An open equipment rack stands on a walking machine, and this is the upright at its front corners. We need two a year, one left and one right.

Datum: the rack's outer corner edge, level with the underside of the lowest tube, which bears the post. Horizontal tubes, 20 mm square, run across the rack behind the front face. Their axes lie 13 mm inside the rack's front face, at heights of 10, 149, 188, 311 and 378 mm. The lowest tube is held from the front by an M4 screw, 13 mm in from the side face. The others are held from the side by M4 screws into their ends. Side bars share the screws at 188 and 378 mm.

The four uprights share about 20 kg of instruments, which sway with every step. Nothing may stand above the top tube.

The weight is tiny: about 50 N a post on 111 mm² is 0.45 MPa. Sway bends the post far harder. Suppose it pushes sideways with the whole 50 N at the top tube, 368 mm above the lowest screw, and the tubes between give no help: that makes 18 N m, or about 100 MPa on the section modulus of 180 mm³ left at the holes. 6063-T6 yields at about 170 MPa, so the angle is strong enough. What matters is a square corner with flat faces for screws from two sides, which stock angle gives without any forming.

I saw 20 × 20 × 3 mm angle in 6063-T6 to 388 mm, level with the top tube, then drill and paint it. The 3 mm wall fills the space between the rack's outer faces and the tubes, except at the ends of the lowest tube, which stop 3 mm short of it.

Each leg has five 4.5 mm holes, 13 mm from the heel, at the five tube heights. One post needs its front holes in one leg and its opposite number needs them in the other. Drilling both legs alike makes left and right the same piece, from one jig. The price is a few holes that stay empty.

CAD program (CadQuery, mm):

```python
"""Front post."""

import cadquery as cq

CLEAR = {3: 3.4, 4: 4.5, 5: 5.5, 6: 6.6, 10: 10.5, 12: 12.5}
PLATE = 6
DECK_Z = 671
DECK_TOP = DECK_Z + PLATE
RAIL = 30
RAIL_TOP = DECK_TOP + RAIL
RACK_TOP = 1095
ANGLE = 20
ANGLE_WALL = 3
RACK_HOLE = ANGLE_WALL + ANGLE / 2
FRONT_LEVELS = (717, 856, 895, 1018, 1085)


def rack_post(top, levels):
    """An angle with its heel on the z axis, drilled alike in both legs."""
    post = (
        cq.Workplane("XY")
        .polyline([
            (0, 0),
            (ANGLE, 0),
            (ANGLE, ANGLE_WALL),
            (ANGLE_WALL, ANGLE_WALL),
            (ANGLE_WALL, ANGLE),
            (0, ANGLE),
        ])
        .close()
        .extrude(top - RAIL_TOP)
    )
    holes = [(RACK_HOLE, z - RAIL_TOP) for z in levels]
    x_leg = cq.Workplane("XZ").pushPoints(holes).circle(CLEAR[4] / 2).extrude(-ANGLE_WALL)
    y_leg = cq.Workplane("YZ").pushPoints(holes).circle(CLEAR[4] / 2).extrude(ANGLE_WALL)
    return post.cut(x_leg).cut(y_leg)


result = rack_post(RACK_TOP, FRONT_LEVELS)
```
